Owners pull a 47 g battery pack out of a quadcopter's tail without tools, and this is its lower housing with the means to hold it in, 100,000 a year. From the craft's centre and the ground, in mm with x to the tail, it slides in a channel 27.1 wide with its floor at z 25.2 and a stop at x -26, and must catch behind two faces at x 60.4 that begin 13.6 from the middle; a lid closes it at z 41.2, and a tail cap from x 61.9, 31.8 wide, has finger notches from z 29.7 to 38.3 up to x 66.6. It holds a 62 x 23 x 13.5 cell on 0.5 tape from x -16.5, an upright board 23.8 x 0.8 at x -20 and a socket 17 x 5 facing forward at z 29.1, and in a hard landing the pack pulls with 4.7 N.

The catches are part of the tray, so nothing has to be added or can get lost. ABS is springy enough for them and can be welded to a lid.

The tray has 1.1 mm walls and is 26.6 mm wide at the top and, with its draft, 26.3 mm at the floor, which leaves 0.4 mm a side in the channel, and its front edge is bevelled to find the way in. Behind x 47 it narrows to 16 mm, and a latch arm runs along each side in the space won.

Each arm is 1.75 mm thick and 8 mm high, with a barb that holds by about 0.6 mm. A stop ends the button's travel at 1.5 mm. At a length of some 17 mm the arm then strains by 1.5 x 1.75 x 1.5 / 17² = 1.4 %.

Slots in the side walls hold the board, and the front is open for the socket.

The model, in build123d:

```python
"""Battery case."""

import functools
from math import radians, tan
from build123d import *

DRAFT = 1
GAP = 0.1
SIDES = (-1, 1)
TAIL_X = 61.7
FLANK = [(-36.5, 19.1), (0, 18.8), (25, 18.1), (45, 17), (TAIL_X, 15.9), (75, 14.9)]  # x, half width
DECK_Z = 25.2
PACK_Y = 13.3
PACK_WALL = 1.1
PACK_TOP = 42.3
PACK_X0, PACK_X1, PACK_END_X, PACK_END_Y = -26, 47, 68.3, 8
PACK_BOARD_X = -20
LEAD_IN = 1
BLADE_Z = 29.1
CONNECTOR_Y = 8.5
LATCH_Z0, LATCH_Z1, LATCH_X0, LATCH_X1, LATCH_PROUD = 30, 38, 62.6, 66.3, 0.7
LATCH_T, LATCH_TRAVEL, CATCH_X, CATCH_PLAY, BARB = 1.75, 1.5, 60.3, 0.35, 0.95
BOARD_T = 0.8


def lean(height, angle=DRAFT):
    return height * tan(radians(angle))


def prism(points, z0, z1, taper=0, radius=0):
    """An outline at z0, carried to z1 and narrowing by taper."""
    with BuildPart() as part:
        with BuildSketch(Plane.XY.offset(z0)) as outline:
            area = sum(a[0] * b[1] - b[0] * a[1] for a, b in zip(points, [*points[1:], points[0]]))
            Polygon(*(points if area > 0 else points[::-1]), align=None)
            if radius:
                fillet(outline.vertices(), radius)
        extrude(amount=z1 - z0, taper=taper)
    return part.part


def block(x0, x1, y0, y1, z0, z1, taper=0, radius=0):
    """A rectangle at z0, carried to z1 and narrowing by taper."""
    if not taper:
        return prism([(x0, y0), (x1, y0), (x1, y1), (x0, y1)], z0, z1, 0, radius)
    less = lean(abs(z1 - z0), taper)
    with BuildPart() as part:
        for z, inset in ((z0, 0), (z1, less)):
            with BuildSketch(Plane.XY.offset(z)) as outline:
                with Locations(((x0 + x1) / 2, (y0 + y1) / 2)):
                    Rectangle(abs(x1 - x0) - 2 * inset, abs(y1 - y0) - 2 * inset)
                if radius:
                    fillet(outline.vertices(), radius - inset)
        loft(ruled=True)
    return part.part


def flank(x):
    """The half width of the craft's body at x, taken at z 28.5."""
    (x0, y0), (x1, y1) = next(pair for pair in zip(FLANK, FLANK[1:]) if x <= pair[1][0])
    return y0 + (y1 - y0) * (x - x0) / (x1 - x0)


CASE_TOP = PACK_TOP - PACK_WALL
CASE_FLOOR = DECK_Z + PACK_WALL
CASE_IN = PACK_Y - PACK_WALL


@functools.cache
def make_battery_case():
    """The tray with both latches. Only their buttons show."""
    with BuildPart() as case:
        add(block(PACK_X0, PACK_X1, -PACK_Y, PACK_Y, CASE_TOP, DECK_Z, 0.55))
        fillet([e for e in case.edges() if e.center().X < PACK_X0 + 1 and abs(e.center().Y) > PACK_Y - 1], 1.2)
        split(bisect_by=Plane((PACK_X0 + LEAD_IN, 0, DECK_Z), z_dir=(1, 0, 1)))
        add(block(PACK_X1 - 0.6, PACK_END_X, -PACK_END_Y, PACK_END_Y, CASE_TOP, DECK_Z, 0.55))
        add(block(PACK_X0 + PACK_WALL + 0.2, PACK_X1 - PACK_WALL, -CASE_IN, CASE_IN, CASE_TOP, CASE_FLOOR, 0.55, 0.4), mode=Mode.SUBTRACT)
        add(block(PACK_X1, PACK_END_X - PACK_WALL, PACK_WALL - PACK_END_Y, PACK_END_Y - PACK_WALL, CASE_TOP, CASE_FLOOR, 0.55, 0.4), mode=Mode.SUBTRACT)
        add(block(PACK_X1 + 1, PACK_END_X - 2.5, 2 - PACK_END_Y, PACK_END_Y - 2, DECK_Z, CASE_FLOOR, 0, 2), mode=Mode.SUBTRACT)
        out, face, barb = PACK_Y - 0.1, flank(LATCH_X1) + LATCH_PROUD, CATCH_X - CATCH_PLAY
        arm = [(PACK_X1 - 0.9, out - LATCH_T), (LATCH_X1, out - LATCH_T), (LATCH_X1, face), (LATCH_X0, face + 0.2), (LATCH_X0, out), (barb, out),
               (barb, PACK_Y + BARB), (barb - 0.7, PACK_Y + BARB), (barb - 3.2, out), (PACK_X1 - 0.9, out)]
        add([prism([(x, side * y) for x, y in arm], LATCH_Z1, LATCH_Z0, 0.55) for side in SIDES])
        for side in SIDES:  # stops behind the buttons, and slots for the board
            add(block(LATCH_X0 + 0.4, LATCH_X0 + 1.8, side * (PACK_END_Y - 0.6), side * (out - LATCH_T - LATCH_TRAVEL), CASE_TOP, DECK_Z, 0.55))
            add([block(x, x + 1.2, side * (CASE_IN - 1.1), side * (CASE_IN + 0.3), CASE_FLOOR, CASE_TOP - 5.5, 0.55) for x in (PACK_BOARD_X - 1.2 - GAP, PACK_BOARD_X + BOARD_T + GAP)])
        add(block(PACK_X0 - 2, PACK_X0 + 2, -CONNECTOR_Y - GAP, CONNECTOR_Y + GAP, BLADE_Z - 2.5, CASE_TOP, -0.6), mode=Mode.SUBTRACT)
    return case.part


result = make_battery_case()
```
